The upper jaw of a phone holder draws out of a toy transmitter by up to 86 mm and is pulled back by two springs. Design the piece that carries the jaw.

The jaw is 47 mm long and snaps on a straight 2 mm round, which lies along x; take its middle as the origin, y up, z forward. The springs act on two plastic shoes at x ±38.5, z −19.8. Each shoe has a 1.92 mm bore from y −136 down to −144, entered from above, which must be a press fit. On the way the piece passes through 2.3 mm holes in the case, at about y −13 and y −26 with the holder closed. Fully drawn, each spring pulls with 7.4 N. It is handled by children and may get damp. The yearly need is 100,000.

One bent wire does the whole job: two legs, a step forward on each side, and the bar for the jaw. Stainless 304 needs no plating, which would rub off in the holes.

The bar lies 19.8 mm in front of the legs, so each leg bends under 7.4 x 19.8 = 147 N mm. In 2 mm wire that is 147/0.785 = 187 MPa, below the yield of even soft 304, about 205 MPa. But a child will pull on at the end of the stroke, and soft wire would stay bent from 205 x 0.785/19.8 = 8 N a leg, 16 N on the jaw. So the wire must be ordered hard-drawn, with a yield of at least 1,000 MPa: it then takes about 40 N a leg, 80 N on the jaw. Fully drawn, about 95 mm of leg stands free. Its bending leans it back about 4 mm, and the 0.3 mm of play in the holes, which lie 13 mm apart, adds 0.3/13 x 95, or about 2 mm: some 6 mm in all. With 1.5 mm wire the bending alone would come to some 14 mm, at over 440 MPa, so 2 mm stays.

Four bends of 4 mm radius, twice the wire's diameter, suit a wire former. They leave about 62 mm of straight bar, enough for the 47 mm jaw. The legs fill the shoes' bores and end level with their lower ends, and a 0.3 mm chamfer on each starts the press fit.

The part in FreeCAD (millimetres):

```python
"""Wire loop. Both legs are pressed into their shoes."""

import math

import FreeCAD as App
import Part
from FreeCAD import Vector

LEAD_IN = 0.3
LOOP_D, LOOP_X, LOOP_Z, LOOP_TOP, LOOP_KNEE, LOOP_R = 2, 38.5, 3.8, 151, 4, 4
LEG_Z = -16
LEG_FOOT = 7


def loop_corners():
    """Up one leg, forward to the bar that lies along x through the origin, and down the other leg."""
    right = [(LOOP_X - LOOP_KNEE, 0, 0), (LOOP_X, -LOOP_KNEE, LEG_Z - LOOP_Z), (LOOP_X, LEG_FOOT - LOOP_TOP, LEG_Z - LOOP_Z)]
    return [Vector(-x, y, z) for x, y, z in right[::-1]] + [Vector(*corner) for corner in right]


def fillet_polyline(points, radius):
    """Wire through the points, with an arc of the given radius at every inner corner."""
    edges = []
    start = points[0]
    for before, corner, after in zip(points, points[1:], points[2:]):
        u = (before - corner).normalize()
        v = (after - corner).normalize()
        half = u.getAngle(v) / 2
        setback = radius / math.tan(half)
        arc_start = corner + u * setback
        arc_mid = corner + (u + v).normalize() * (radius / math.sin(half) - radius)
        arc_end = corner + v * setback
        edges.append(Part.LineSegment(start, arc_start).toShape())
        edges.append(Part.Arc(arc_start, arc_mid, arc_end).toShape())
        start = arc_end
    edges.append(Part.LineSegment(start, points[-1]).toShape())
    return Part.Wire(edges)


corners = loop_corners()
path = fillet_polyline(corners, LOOP_R)
profile = Part.Wire(Part.makeCircle(LOOP_D / 2, corners[0], corners[1] - corners[0]))
loop = path.makePipeShell([profile], True, False)

foot_edges = [e for e in loop.Edges if abs(e.CenterOfMass.y - (LEG_FOOT - LOOP_TOP)) < 0.01]
loop = loop.makeChamfer(LEAD_IN, foot_edges)

result = loop
Part.show(result)
```
